A shear blade slides 180 mm up and down in front of a flat frame plate, and this part guides one of its edges. Datum: the frame plate's face and the blade's edge.

The blade is 12 mm thick with its middle 19 mm off the plate. Allow 1 mm of play at each face and at the edge, for paint, rolled plate and the weld's bow. Ribs on the blade's front come to within 15 mm of its edge. Outboard, a cylinder starts 23 mm beyond the edge. A guard passes 36 mm off the plate. There is room for 300 mm of length.

The cut tips the blade forward and back with 1.35 kNm per guide. The guide must come off for replacement. The frame plate is 15 mm thick, and tools reach its rear only beyond 100 mm from the guide's middle. Grit, sap and snow get in. 120 a year.

I make a grooved bar, milled from bright S355, 33 mm wide, 35 mm deep and 278 mm long. The length works against tipping: 1.35 kNm over 278 mm is still nearly 5 kN at each end.

The groove is 14 mm wide, for 12 mm of blade and 1 mm on each side, and 14 mm deep, so it holds 13 mm of the edge. A 12 mm lip lies under the blade and a 9 mm lip over it. The inner edge stays 2 mm from the ribs. That leaves no room for a weld on their outer sides, where even a 3 mm fillet would strike the lip. So I ask the blade's designer to weld each rib along its inner side only, with one 6 mm fillet, which has the throat of two of 3 mm.

Four M8 threads enter from the seat, 108 and 130 mm either side of the middle. That is where tools reach and also where the tipping pulls hardest. They lie 10 mm outboard of the blade's edge, with 5 mm of metal to the groove. M8 x 30 screws get 15 mm of thread, and their countersunk heads centre the guide.

Two grease nipple holes open into the groove, 80 mm from the middle, to push grit out.

The model, in FreeCAD:

```python
"""Guide: z = 0 is the frame plate's face, x = 0 the guide's inner edge, 13 mm inboard of the blade's edge, and y = 0 its mid-length. The groove opens toward -x."""

import FreeCAD as App
import Part
from FreeCAD import Vector

M8 = 8
NIPPLE_THREAD = 6
FRAME_FRONT = -240
BLADE_Y = -265
BLADE_T = 12
BLADE_HALF = 116
GUIDE_IN = 103  # 2 mm outboard of the blade's ribs, which must be welded along their inner sides only
GUIDE_W = 33
GUIDE_D = 35
GUIDE_L = 278
GUIDE_PLAY = 1
GUIDE_GROOVE, GUIDE_LIP = BLADE_HALF + GUIDE_PLAY - GUIDE_IN, FRAME_FRONT - BLADE_Y - BLADE_T / 2  # the groove's depth, and its middle above the seat
GUIDE_SCREW_X = 126
GUIDE_SCREWS = (-130, -108, 108, 130)
GUIDE_THREAD = 18
GUIDE_NIPPLES = [(GUIDE_GROOVE / 2, y) for y in (-80, 80)]

guide = Part.makeBox(GUIDE_W, GUIDE_L, GUIDE_D, Vector(0, -GUIDE_L / 2, 0))
groove_w = BLADE_T + 2 * GUIDE_PLAY
groove = Part.makeBox(2 * GUIDE_GROOVE, GUIDE_L, groove_w, Vector(-GUIDE_GROOVE, -GUIDE_L / 2, GUIDE_LIP - groove_w / 2))
guide = guide.cut(groove)
for y in GUIDE_SCREWS:
    guide = guide.cut(Part.makeCylinder(M8 / 2, GUIDE_THREAD + 4, Vector(GUIDE_SCREW_X - GUIDE_IN, y, 0)))
for x, y in GUIDE_NIPPLES:
    guide = guide.cut(Part.makeCylinder(NIPPLE_THREAD / 2, GUIDE_D - GUIDE_LIP, Vector(x, y, GUIDE_LIP)))

result = guide.removeSplitter()
Part.show(result)
```
